- Open body of a four-wheel outdoor robot. It carries everything and keeps splash out; 150 a year.
- Datum: centre of its underside; x across, y along, z up.
- Axles at y ±235, z 37, in bearings of 28.575 outside diameter.
- Each drive's mount, 76 long, lies inside the side wall, with M6 bolts 28 either side of the axle. The drive reaches 175.5 inward.
- Two batteries, together 188 × 151 and 65 high, on 3.4 of foam and under a 2.5 strap. A lid rests on the rim; its 2.5 thick skirt hangs 3 outside the walls, all round, and reaches down to z 53.5.
- M5 floor studs at (±168, ±170), (±113, ±15) and (±47, ±81.6); 33 M3 studs to the board layout.
- Rear wall: 12 mm switch at x 0 and 16 mm socket at x 43, both z 41; guard tabs, 2.5 square, at x −3.5 and 46.5, z 20.25.
- Tyres' inner faces are 399 apart.
- Each wheel brings 80 N up and 46 N sideways, the latter 127 below the axle.

The contents set the size. Two drives end to end and two walls take 357 mm, so 368 wide leaves about 11 between them. Foam, battery and strap stack to 70.9; a height of 79 gives 75.8 inside. The drive mounts end at y 273, and 570 long puts the end wall's inner face at 282, clear of the bend.

At 150 a year a folded box needs no tooling. I use 3.18 mm 5052-H32, which bends and welds well, with a 4 mm inside radius. The side walls end in ears that cover the end walls' edges, and the corners are welded from rim to floor, relief slits included, so the floor holds out splash.

The four bearing seats are finished after folding, because a fold would shift them. They are 28.555 mm, a 0.02 press fit. The studs are flush clinch types pressed into the floor, so nothing hangs below it.

CAD program (build123d, mm):

```python
"""Tub."""

from build123d import *

PLATE, PLATE_BEND = 3.18, 4  # thickness, inside radius
SHEET = 2.5
CLEAR = {2: 2.3, 3: 3.4, 4: 4.5, 5: 5.5, 6: 6.6, 8: 8.5}  # clearance holes by screw size
WHEELBASE = 470
TYRE_D = 254
AXLE_Z = TYRE_D / 2
CORNERS = {"front left": (-1, -1), "front right": (1, -1), "rear left": (-1, 1), "rear right": (1, 1)}
GROUND_CLEARANCE = 90
TUB_W, TUB_L, TUB_H = 368, 570, 79
SEAM_GAP, RELIEF, EAR_LIFT = 0.2, 0.6, 0.8  # corner seams and relief slits, all welded shut; drawn without their beads
POSTS = [(sx * 168, sy * 170) for sx, sy in CORNERS.values()]
SWITCH_X, SOCKET_X, PANEL_Z = 0, 43, 131  # in the rear wall, below the skirt
SWITCH_HOLE, SOCKET_HOLE = 12.2, 16.2
HOOP_X, HOOP_Z = (SWITCH_X + SOCKET_X) / 2, PANEL_Z - 22
HOOP_TAB_PITCH, HOOP_TAB_HOLE = 50, 3.8  # two tabs locate it for welding
REAR_HOLES = [((SWITCH_X, PANEL_Z), SWITCH_HOLE), ((SOCKET_X, PANEL_Z), SOCKET_HOLE),
              *(((HOOP_X + side * HOOP_TAB_PITCH / 2, HOOP_Z + SHEET / 2), HOOP_TAB_HOLE) for side in (-1, 1))]
BEARING_D = 28.575
METAL_SEAT = BEARING_D - 0.02
MOUNT_BOLTS = [(-28, 0), (28, 0)]
BATTERY_L = 151
BATTERY_H = 94
STRAP_STUDS = [(sx * (BATTERY_H + 19), sy * 15) for sx, sy in CORNERS.values()]
STOP_D = 12
STOP_PLAY = 0.1
BATTERY_STOPS = [(sx * BATTERY_H / 2, sy * ((BATTERY_L + STOP_D) / 2 + STOP_PLAY)) for sx, sy in CORNERS.values()]
DRIVER_AT = (-20, 140)
DRIVER_HOLES = [(sx * 28, sy * 22) for sx, sy in CORNERS.values()]
REGULATORS_AT = [(-98, 172), (-98, 122)]
REGULATOR_HOLES = [(-27, -15), (27, 15)]
ROUTER_AT = (104, 158)
SERVER_AT = (104, -158)
UNIT_HOLES = [(-49, 0), (49, 0)]
FUSES_AT = [(-155, 115), (36, 125), (155, 40), (-155, 40)]
FUSE_HOLES = [(-14, 0), (14, 0)]
STACK_AT = (-8, -140)
CONTROLLER_NUTS = [(66, 7.6), (66, 35.6), (96.5, 2.5)]  # the Mega format's three holes that have room for an M3 nut
CONTROLLER_RESTS = [(14, 2.5), (15.2, 50.8)]  # here the board only lies on stud and spacer
INTERFACE_HOLES = [(x, y) for x in (25, 105) for y in (-7, 60)]
RELAY_AT = (-143, -76)
RELAY_HOLES = [(sx * 26, sy * 41) for sx, sy in CORNERS.values()]


def around(centre, holes, turned=False):
    """The holes of a unit that stands at centre."""
    way = -1 if turned else 1
    return [(centre[0] + way * x, centre[1] + way * y) for x, y in holes]


BOARD_NUTS = [*around(DRIVER_AT, DRIVER_HOLES), *around(REGULATORS_AT[0], REGULATOR_HOLES), *around(REGULATORS_AT[1], REGULATOR_HOLES),
              *around(RELAY_AT, RELAY_HOLES), *around(STACK_AT, CONTROLLER_NUTS, turned=True)]
BOARD_STUDS = BOARD_NUTS + around(STACK_AT, CONTROLLER_RESTS, turned=True)
UNIT_STUDS = [*around(ROUTER_AT, UNIT_HOLES), *around(SERVER_AT, UNIT_HOLES), *(hole for at in FUSES_AT for hole in around(at, FUSE_HOLES))]
STANDOFF_STUDS = around(STACK_AT, INTERFACE_HOLES, turned=True)
SMALL_STUDS, LARGE_STUDS = BOARD_STUDS + UNIT_STUDS + STANDOFF_STUDS, STRAP_STUDS + POSTS


def bent_strip(corners, thickness, radius):
    """Section of a strip whose middle line runs through the corners, bent to that inside radius."""
    points = [Vector(*p) for p in corners]
    ways = [(b - a).normalized() for a, b in zip(points, points[1:])]
    lefts = [Vector(-way.Y, way.X) * (thickness / 2) for way in ways]
    mitres = [lefts[0], *((lefts[k] + lefts[k + 1]) / (1 + ways[k].dot(ways[k + 1])) for k in range(len(ways) - 1)), lefts[-1]]
    with BuildSketch() as strip:
        Polygon(*[p - m for p, m in zip(points, mitres)], *[p + m for p, m in zip(points, mitres)][::-1], align=None)
        for point, mitre, before, after in zip(points[1:], mitres[1:], ways, ways[1:]):
            inward = mitre if before.cross(after).Z > 0 else -mitre
            fillet(strip.vertices().sort_by_distance(point + inward)[0], radius)
            fillet(strip.vertices().sort_by_distance(point - inward)[0], radius + thickness)
    return strip.sketch


def channel(width, height, thickness):
    """Middle line of a U, by its outside sizes."""
    half = (width - thickness) / 2
    return [(-half, height), (-half, thickness / 2), (half, thickness / 2), (half, height)]


def tray_side(length, height, thickness, radius):
    """The flat part of a tray's side wall, with its two ears."""
    bend = thickness + radius
    with BuildSketch() as side:
        Rectangle(length, height, align=(Align.CENTER, Align.MIN))
        fillet(side.vertices().group_by(Axis.Y)[0], bend)
        Rectangle(length, 2 * (thickness + EAR_LIFT), mode=Mode.SUBTRACT)
        Rectangle(length - 2 * bend, 2 * bend, mode=Mode.SUBTRACT)
    return side.sketch


def folded_tray(width, length, height, thickness, radius):
    """A box folded from one blank. Each side wall ends in ears that cover the end walls' edges and reach down to the floor.
    The four corners are TIG welded from rim to floor, slits included, and so are watertight."""
    flat_x, flat_y = width / 2 - thickness - radius, length / 2 - thickness - radius
    with BuildPart() as tray:
        with BuildSketch(Plane.YZ):  # floor and end walls
            add(bent_strip(channel(length, height, thickness), thickness, radius))
        extrude(amount=width / 2 - thickness - SEAM_GAP, both=True)
        with BuildSketch():
            with GridLocations(2 * (flat_x + radius), 0, 2, 1):
                Rectangle(2 * radius, 2 * flat_y)
            with GridLocations(2 * flat_x + 2 * thickness, 2 * flat_y - RELIEF, 2, 2):
                SlotOverall(3 * thickness, RELIEF)
        extrude(amount=thickness, mode=Mode.SUBTRACT)
        with BuildSketch(Plane.XZ):  # side walls
            add(bent_strip(channel(width, height, thickness), thickness, radius))
        extrude(amount=flat_y - RELIEF, both=True)
        with BuildSketch(Plane.YZ.offset(width / 2), Plane.YZ.offset(thickness - width / 2)):
            add(tray_side(length, height, thickness, radius))
        extrude(amount=-thickness)
    return tray.part


with BuildPart() as tub:
    add(folded_tray(TUB_W, TUB_L, TUB_H, PLATE, PLATE_BEND))
    with BuildSketch(Plane.YZ):
        with Locations((0, AXLE_Z - GROUND_CLEARANCE)), GridLocations(WHEELBASE, 0, 2, 1):
            Circle(METAL_SEAT / 2)  # seat of the FR8 bearing
            with Locations(*MOUNT_BOLTS):
                Circle(CLEAR[6] / 2)
    extrude(amount=TUB_W, both=True, mode=Mode.SUBTRACT)
    with BuildSketch(Plane.XZ):
        for (x, z), diameter in REAR_HOLES:
            with Locations((x, z - GROUND_CLEARANCE)):
                Circle(diameter / 2)
    extrude(amount=-TUB_L, mode=Mode.SUBTRACT)
    with BuildSketch():  # seats of the flush clinch studs
        with Locations(*SMALL_STUDS):
            Circle(3 / 2)
        with Locations(*LARGE_STUDS, *BATTERY_STOPS):
            Circle(5 / 2)
    extrude(amount=PLATE, mode=Mode.SUBTRACT)

result = tub.part
```
